Design the foremost cross frame in the body of a survey drone; 50 are built a year. Heights are from the seam between upper and lower shells, widths from the centre line. The shells leave a room about 231 mm wide, from 50 mm below the seam to 193 mm above. Its sides lean in by 1.5° away from the seam, and its corners have radii of about 61 mm above and 19 mm below. Two longerons, 20 wide and 40 high, end in the frame at ±100 mm, with their undersides 32.5 mm up. A 12 mm air-sampling tube passes on the centre line at 143 mm in a grommet for a 16 mm hole and 6 mm wall. A 4 mm shelf with a 20 mm wide tab carries a 45 g receiver, the tab centred 92 mm to port with its underside 91 mm up. Cables and air must pass above and below the longerons. Probes on the nose pull down with about 20 N, 330 mm ahead, at 3.8 g.

The grommet sets the thickness at 6 mm. Plywood at that thickness is light, glues well to plastic and aluminium, and is laser-cut with every slot in one pass. The moment from the probes is only 20 × 0.33 = 6.6 N m.

The outline stays one glue line inside the shells. Notches open to the sides take the longerons with 0.15 mm for glue, so the frame slides on from the front.

Two windows let cables and air through: 206 × 49 mm below, and 152 mm wide above with 34 mm corners. About 14 mm of wood remains between the upper window and each longeron. A 30 mm wide tongue hangs into that window and holds the 16 mm hole, with 7 mm of wood round it. The shelf's slot is 20.3 × 4.3 mm, beside the window.

The model, in FreeCAD:

```python
"""Nose frame."""

import math
import FreeCAD as App
import Part
from FreeCAD import Vector

POD_WALL = 1.2
DRAFT = 1.5
BOND = 0.15
LEAN = math.tan(math.radians(DRAFT))
Z_SPLIT = 285
SIDES = (1, -1)  # port, starboard
POD_W = 120
POD_NOSE, POD_FULL = -1005, -680
BELLY_Z = 234
HUMP_R, CHINE_R = 62, 15

NOSE_PLAN = ((POD_NOSE, 36), (-960, 66), (-890, 96), (-830, 110), (-760, 118), (POD_FULL, POD_W))
PAN_DEPTH = Z_SPLIT - BELLY_Z
POD_PAN = tuple((*plan, h, r) for plan, h, r in zip(NOSE_PLAN, (44, 49, *[PAN_DEPTH] * 4), (22, 28, 30, 26, 19, CHINE_R)))
HOOD = tuple((*plan, h, r) for plan, h, r in zip(NOSE_PLAN, (34, 54, 108, 163, 200, 214), (22, 38, 56, HUMP_R, HUMP_R, HUMP_R)))
SPAR_Z = 295
SPAR = 45
SPAR_TOP = SPAR_Z + SPAR / 2
LONGERON_X = 100
LONGERON_W = 20
LONGERON_H = 40
FRAME_T, DECK_T = 6, 4
FRAME_Y = -769  # aft face
PACK_Z = 262
SAMPLE_EYE = 16
INLET_Z = 428


def steps(a, b, count):
    return [a + (b - a) * k / count for k in range(count + 1)]


def through(rows, x):
    """The row at x, on curves that pass through all rows and never overshoot them."""
    rates = [[(v - u) / (b[0] - a[0]) for u, v in zip(a, b)] for a, b in zip(rows, rows[1:])]
    slopes = [rates[0], *([2 * p * q / (p + q) if p * q > 0 else 0 for p, q in zip(a, b)] for a, b in zip(rates, rates[1:])), rates[-1]]
    k = min(max(sum(r[0] <= x for r in rows) - 1, 0), len(rows) - 2)
    h = rows[k + 1][0] - rows[k][0]
    t = (x - rows[k][0]) / h
    return [(1 + 2 * t) * (1 - t) ** 2 * a + t * (1 - t) ** 2 * h * p + t * t * (3 - 2 * t) * b + t * t * (t - 1) * h * q
            for a, b, p, q in zip(rows[k], rows[k + 1], slopes[k], slopes[k + 1])][1:]


def hull_row(nose, y, inset):
    """Half width, height and corner radius at y; inset is square to the skin."""
    r = through(nose, y)[2]
    near = [(through(nose, y + inset * math.sin(t)), inset * math.cos(t)) for t in steps(-1.5, 1.5, 60)]
    wi, hi = (round(min(row[i] - d for row, d in near), 2) for i in (0, 1))
    return wi, hi, min(r - inset, 0.9 * wi, 0.95 * hi)


def prism(corners, t=FRAME_T):
    """A plate of thickness t on a polygon of (x, y, corner radius)."""
    points = [Vector(x, y, 0) for x, y, _ in corners]
    ends, arcs = [], []
    for i, p in enumerate(points):
        r = corners[i][2]
        if not r:
            ends.append((p, p))
            arcs.append(None)
            continue
        u = (points[i - 1] - p).normalize()
        v = (points[(i + 1) % len(points)] - p).normalize()
        half = u.getAngle(v) / 2
        reach = r / math.tan(half)
        start, end = p + u * reach, p + v * reach
        middle = p + (u + v).normalize() * (r / math.sin(half) - r)
        ends.append((start, end))
        arcs.append(Part.Arc(start, middle, end).toShape())
    edges = []
    for i, arc in enumerate(arcs):
        if arc:
            edges.append(arc)
        edges.append(Part.LineSegment(ends[i][1], ends[(i + 1) % len(ends)][0]).toShape())
    return Part.Face(Part.Wire(edges)).extrude(Vector(0, 0, t))


def hull_outline(top, pan):
    """A whole section, x across and y above the parting: top and pan are (half width, height, radius)."""
    (w, h, r), (_, depth, chine) = top, pan
    return prism([(w, 0, 0), (w - LEAN * h, h, r), (LEAN * h - w, h, r),
                  (-w, 0, 0), (LEAN * depth - w, -depth, chine), (w - LEAN * depth, -depth, chine)])


def pod_outline(y0, y1, inset=POD_WALL + BOND):
    """The largest frame that fits in the pod from y0 to y1."""
    tops, pans = ([hull_row(shape, y, inset) for y in (y0, y1)] for shape in (HOOD, POD_PAN))
    least = lambda rows: (min(r[0] for r in rows), min(r[1] for r in rows), max(r[2] for r in rows))
    return hull_outline(least(tops), least(pans))


def window(x, y, w, length, r):
    return prism([(x - w / 2, y - length / 2, r), (x + w / 2, y - length / 2, r),
                  (x + w / 2, y + length / 2, r), (x - w / 2, y + length / 2, r)])


def disc(x, y, d):
    return Part.makeCylinder(d / 2, FRAME_T, Vector(x, y, 0))


SILL = PACK_Z - DECK_T - Z_SPLIT
SHELF_Z = 376
SHELF_TAB = (92, 20)


def longeron_notches():
    return [window(s * (LONGERON_X + 10 - BOND), SPAR_TOP - Z_SPLIT + LONGERON_H / 2, LONGERON_W + 20, LONGERON_H + 2 * BOND, 1) for s in SIDES]


cuts = [window(SHELF_TAB[0], SHELF_Z + DECK_T / 2 - Z_SPLIT, SHELF_TAB[1] + 2 * BOND, DECK_T + 2 * BOND, 0)]

y, level = FRAME_Y, INLET_Z - Z_SPLIT
outline = pod_outline(y - FRAME_T, y)
top = max(v.Y for v in outline.Vertexes) - 20
upper = window(0, (top + 38) / 2, 152, top - 38, 34)
upper = [upper.cut(window(0, level + 85, 30, 200, 14)), disc(0, level, SAMPLE_EYE)]

result = outline
for tool in [*longeron_notches(), window(0, (SILL + 22) / 2, 206, 22 - SILL, 10), *upper, *cuts]:
    result = result.cut(tool)
Part.show(result)
```
